Between a rover's body pivot and each of its wheels, a straight leg member joins two end fittings whose 38 mm shoulders face each other 194 mm apart. Each fitting enters the member with a spigot 25.8 mm across and 20 mm long, which has M3 threads in two rings of six, 5 and 14 mm from its shoulder; two threads of each ring lie in the leg's upright plane. Two cables of 4 and 5 mm run through the middle, a wheel that carries a whole side and pulls hard puts 92 N m of bending and 22 N m of twist into the upper end, the surroundings are dry and dusty, and 40 are needed a year.

Cables inside and twist from the offset wheel both call for a round hollow section. Stock 6061-T6 tube of 30 × 2 mm has a 26 mm bore, which slides over the spigots with 0.1 mm all round.

Its section modulus is 1,155 mm³, so 92 N m gives 80 MPa. A ring of six 3.2 mm holes takes 19 mm out of an 88 mm circumference and raises that to about 102 MPa, well under the alloy's yield of some 240 MPa. The rest is kept for knocks.

The tube is sawn square to 194 mm, so both ends bear on the shoulders. It is drilled with 24 holes, 5 and 14 mm from each end, to match the threads. Each hole goes through the near wall only. No welding is needed, so the metal keeps its temper and a bent leg can be replaced. The tube is tumbled and painted black.

CAD program (CadQuery, mm):

```python
"""Leg tube."""

import cadquery as cq

LEG = 348

BLOCK_END = 74
TUBE_D = 30
TUBE_WALL = 2
COLLAR = 3
TUBE_LENGTH = LEG - 2 * (BLOCK_END + COLLAR)
TUBE_ROWS = (5, 14)
TUBE_SCREWS = 6

TUBE_HOLES = [*TUBE_ROWS, *(TUBE_LENGTH - z for z in TUBE_ROWS)]

tube = (
    cq.Workplane("XY")
    .circle(TUBE_D / 2)
    .circle(TUBE_D / 2 - TUBE_WALL)
    .extrude(TUBE_LENGTH)
)

# one line of screw holes, from the axis outward
tube_screws = (
    cq.Workplane("YZ")
    .pushPoints([(0, z) for z in TUBE_HOLES])
    .circle(3.2 / 2)
    .extrude(TUBE_D)
)
for k in range(TUBE_SCREWS):
    tube = tube.cut(tube_screws.rotate((0, 0, 0), (0, 0, 1), 30 + 360 * k / TUBE_SCREWS))

result = tube
```
